- The lid of a prayer wheel's drum. The owner takes it off by hand to change the paper roll, and it holds the drum's upper end true on a bearing.
- Datum: its outer face, which shows a lotus pattern; depths run into the drum.
- Drum wall: end face at 3 mm. From there inward, a 44 mm register bore 2.1 mm deep, then an M43 x 0.75 thread to 6.8 mm.
- Bearing: 9 mm across, from 0 to 4 mm deep. It stays on the shaft when the lid comes off, and must be free to shift along the axis.
- Roll: 34 mm across, with a 12 mm hole; its end lies at 2.5 mm.
- Beads on the wall reach 24.65 mm radius and must be kept off the table. Largest diameter: 55 mm.
- Load: 61 N sideways at the bearing.
- 20,000 a year.

The lid must come off by hand and still go back on centre. A thread alone centres poorly, so a plain register does that job: 43.97 mm across and 1.8 mm long, a close fit in the wall. Behind a 1.5 mm relief, 2.7 mm of M43 x 0.75 thread holds it down with just over three turns.

It is die cast in zinc, with drafted grooves 0.25 mm deep in a 2 mm plate, and finished in antique brass. Register, thread and bearing bore are cut in one chucking. The 50 mm rim stands 0.35 mm beyond the beads and gives the fingers a large diameter to turn.

The bearing bore is 9.01 mm and runs right through, 6 mm long, so the bearing can float. A 0.3 mm chamfer at its inner end leads the lid over the bearing. The boss round it tapers from 11.8 to 11.5 mm and guides the roll's core without gripping it.

The model, in FreeCAD:

```python
"""Top cover."""

import FreeCAD as App
import Part
from FreeCAD import Vector
from math import atan2, cos, degrees, radians, sin, tan

DRUM_D = 50
RIM_H = 3
DRAFT = 2  # on the cast faces inside the drum
EDGE = 0.3  # chamfer of turned pieces
PLATE_T, LIP_H, LIP_BORE, CAST_FILLET = 2, 6, 39.4, 0.6
PILOT_D = 11.8
BOSS_H = 6
SEAT_D, SEAT_PLAY = 43, 0.03  # the thread's diameter, and the play of the register's H7/g6 fit in the wall
RELIEF_D = 41.8
RELIEF_W = 1.5
REGISTER_D, REGISTER_H = 44, 1.8  # the top cover's fit, behind its thread
GROOVE_W, GROOVE_DEPTH = 0.35, 0.25
GROOVE_DRAFT = 20
GROOVE_FLOOR = GROOVE_W - 2 * GROOVE_DEPTH * tan(radians(GROOVE_DRAFT))
PETALS, KEYS, RING_RADII = 8, 16, (10.1, 19.7)
KEY_R, KEY_STEP, KEY_COLUMNS = 20.5, 0.9, 9
KEY = [(1, 1), (0, 1), (0, 2), (2, 2), (2, 0), (-1, 0), (-1, 3), (3, 3), (3, 0), (7, 0), (7, 3), (4, 3), (4, 1), (6, 1), (6, 2), (5, 2)]  # column, row
PETAL_SIDES = [[(3.2, 9.6), (4.3, 11.8), (4.7, 14), (4.2, 16.4), (2.4, 18.1), (0.8, 18.9), (0, 19.6)],
               [(0.4, 7.6), (1, 6.4), (0.8, 4.6)],
               [(0.4, 7.6), (1.5, 7.7), (2.2, 6.8), (2.2, 5.4)]]
PETAL_LINES = [[(-2.5, 9.8), (-3.2, 12), (-3.1, 14.6), (-2.1, 16.5), (0, 17.3), (2.1, 16.5), (3.1, 14.6), (3.2, 12), (2.5, 9.8)],
               [(-1.1, 17.1), (-0.7, 16), (-0.9, 14.8), (-0.5, 13.7), (0.4, 13.3), (1.1, 13.8)],
               [(0.3, 17.3), (0.8, 16.1), (0.4, 14.8), (0.6, 14.1), (1.1, 13.8)],
               [(-0.9, 15.1), (-1.6, 14.8), (-2.2, 15.4), (-2.1, 16.5)],
               [(0.6, 15.3), (1.5, 14.7), (2.3, 15.1), (2.5, 16)],
               [(1.6, 15.6), (1.6, 16.1), (2.1, 16.5)], [(-1.5, 15.6), (-1.7, 16), (-1.4, 16.4)],
               [(-1.6, 7.7), (-1.7, 9), (-1, 10)], [(1.6, 7.7), (1.7, 9), (1, 10)]]
BUD_SIDES = [[(2.3, 16.8), (2.1, 18), (0.9, 18.8), (0, 19.6)], [(0, 6.7), (0.5, 7.1), (0.8, 7.6)], [(0.8, 7.6), (0.3, 8), (0, 8.5)]]
BUD_LINES = [[(0, 8.4), (0, 10.1)]]
BEARING_D = 9
BEARING_FLOAT = 0.01
SLOPE = tan(radians(DRAFT))
ORIGIN, X_AXIS, Z_AXIS = Vector(0, 0, 0), Vector(1, 0, 0), Vector(0, 0, 1)


def polar(radius, angle):
    return Vector(radius * cos(radians(angle)), radius * sin(radians(angle)), 0)


def across(way):
    """The vector turned a quarter to the left."""
    return Vector(-way.y, way.x, 0)


def spline(points):
    curve = Part.BSplineCurve()
    curve.interpolate(points)
    return curve.toShape()


def revolved(points):
    """The closed section through these radii and heights, turned about the Z axis."""
    corners = [Vector(r, 0, z) for r, z in points]
    return Part.Face(Part.makePolygon(corners + corners[:1])).revolve(ORIGIN, Z_AXIS, 360)


def round_foot(solid, radius):
    """Fillet the circle of this radius on the inside of the plate."""
    foot = [e for e in solid.Edges if isinstance(e.Curve, Part.Circle)
            and abs(e.Curve.Radius - radius) < 1e-5 and abs(e.Curve.Center.z - PLATE_T) < 1e-5]
    return solid.makeFillet(CAST_FILLET, foot)


def stroke(points, width):
    """A round-ended band along a smooth curve through the points."""
    path, count = spline([Vector(*p) for p in points]), 2 * len(points)
    params = [path.getParameterByLength(path.Length * k / count) for k in range(count + 1)]
    spots = [(path.valueAt(u), path.tangentAt(u) * (width / 2)) for u in params]
    left = [p + across(way) for p, way in spots]
    right = [p - across(way) for p, way in spots]
    return Part.Wire([
        spline(left),
        Part.Arc(left[-1], spots[-1][0] + spots[-1][1] * 0.5, right[-1]).toShape(),
        spline(right),
        Part.Arc(left[0], spots[0][0] - spots[0][1] * 0.5, right[0]).toShape(),
    ])


def fret(points, width):
    """A mitred band through the columns and rows of the key border."""
    half, spots = width / KEY_STEP / 2, [Vector(*p) for p in points]
    steps = [(b - a).normalize() for a, b in zip(spots, spots[1:])]
    mitres = [steps[0], *(a + b for a, b in zip(steps, steps[1:])), steps[-1]]
    spots = [spots[0] - steps[0] * half, *spots[1:-1], spots[-1] + steps[-1] * half]
    left = [p + across(m) * half for p, m in zip(spots, mitres)]
    right = [p - across(m) * half for p, m in zip(spots, mitres)]
    corners = [polar(KEY_R + p.y * KEY_STEP, -p.x * 360 / KEYS / KEY_COLUMNS) for p in left + right[::-1]]
    return Part.Wire([
        Part.LineSegment(a, b).toShape() if abs(a.Length - b.Length) > 0.01
        else Part.Arc(a, (a + b).normalize() * a.Length, b).toShape()
        for a, b in zip(corners, corners[1:] + corners[:1])
    ])


def grooves(band, lines):
    """The grooves along these lines, under z = 0. They narrow toward the floor, for draft."""
    cut = None
    for line in lines:
        floor = band(line, GROOVE_FLOOR).translated(Vector(0, 0, -GROOVE_DEPTH))
        groove = Part.makeLoft([band(line, GROOVE_W), floor], True, True)
        cut = cut.fuse(groove).removeSplitter() if cut else groove
    return cut.Solids


def ring_groove(radius):
    """A round groove. The seam of each side lies where another groove crosses it, so it splits no face."""
    base = Vector(0, 0, -GROOVE_DEPTH)
    outer = Part.makeCone(radius + GROOVE_FLOOR / 2, radius + GROOVE_W / 2, GROOVE_DEPTH, base)
    inner = Part.makeCone(radius - GROOVE_FLOOR / 2, radius - GROOVE_W / 2, GROOVE_DEPTH, base)
    x, y = PETAL_LINES[0][-1]
    outer = outer.rotated(ORIGIN, Z_AXIS, degrees(atan2(y, x)))
    return outer.cut(inner.rotated(ORIGIN, Z_AXIS, 180 / PETALS))


def cover_pattern():
    """The grooves of a cover: key border, lotus and rosette."""
    rings = [ring_groove(radius) for radius in RING_RADII]
    petal, bud = (grooves(stroke, sides + lines + [[(-x, y) for x, y in side] for side in sides])
                  for sides, lines in ((PETAL_SIDES, PETAL_LINES), (BUD_SIDES, BUD_LINES)))
    motifs = ((rings, 1, 0), (grooves(fret, [KEY]), KEYS, 0), (petal, PETALS, 0), (bud, PETALS, 180 / PETALS))
    return [solid.rotated(ORIGIN, Z_AXIS, start + k * 360 / count)
            for motif, count, start in motifs for solid in motif for k in range(count)]


def cover_plate():
    """A patterned plate with rim and lip, face down."""
    top, lip_r, flat_r, register_r = RIM_H + LIP_H, LIP_BORE / 2, (DRUM_D - RIM_H) / 2, (REGISTER_D - SEAT_PLAY) / 2
    foot_r = lip_r - SLOPE * (top - PLATE_T)
    rim = Part.Arc(Vector(flat_r, 0, 0), Vector(DRUM_D / 2, 0, RIM_H / 2), Vector(flat_r, 0, RIM_H)).toShape()
    inside = Part.makePolygon([Vector(r, 0, z) for r, z in [
        (flat_r, RIM_H), (register_r, RIM_H), (register_r, top), (lip_r, top),
        (foot_r, PLATE_T), (0, PLATE_T), (0, 0), (flat_r, 0)]])
    plate = Part.Face(Part.Wire([rim, *inside.Edges])).revolve(ORIGIN, Z_AXIS, 360)
    plate = round_foot(plate, foot_r)
    pattern = [solid.rotated(ORIGIN, X_AXIS, 180) for solid in cover_pattern()]
    return plate.cut(pattern).removeSplitter()


def cover_body(boss_d):
    """The plate with its boss."""
    boss = revolved([(0, PLATE_T / 2), (boss_d, PLATE_T / 2), (boss_d, PLATE_T), (boss_d / 2, PLATE_T),
                     (boss_d / 2 - SLOPE * (BOSS_H - PLATE_T), BOSS_H), (0, BOSS_H)])
    return cover_plate().fuse(round_foot(boss, boss_d / 2)).removeSplitter()


def lip_cut(diameter, start, relief_w):
    """The section that is turned off a cover's lip, from the height start to its chamfered end."""
    r, top = diameter / 2, RIM_H + LIP_H
    return [(r - EDGE, top), (r, top - EDGE), (r, start + relief_w), (RELIEF_D / 2, start + relief_w),
            (RELIEF_D / 2, start), (REGISTER_D / 2, start), (REGISTER_D / 2, top)]


# Cut after casting: the outside of the lip, and the bearing's bore
seat_r = (BEARING_D + BEARING_FLOAT) / 2
turned = revolved(lip_cut(SEAT_D, RIM_H + REGISTER_H, RELIEF_W))
bore = revolved([(0, 0), (seat_r, 0), (seat_r, BOSS_H - EDGE), (seat_r + EDGE, BOSS_H), (0, BOSS_H)])
cover = cover_body(PILOT_D).cut(turned).cut(bore)

result = cover
Part.show(result)
```
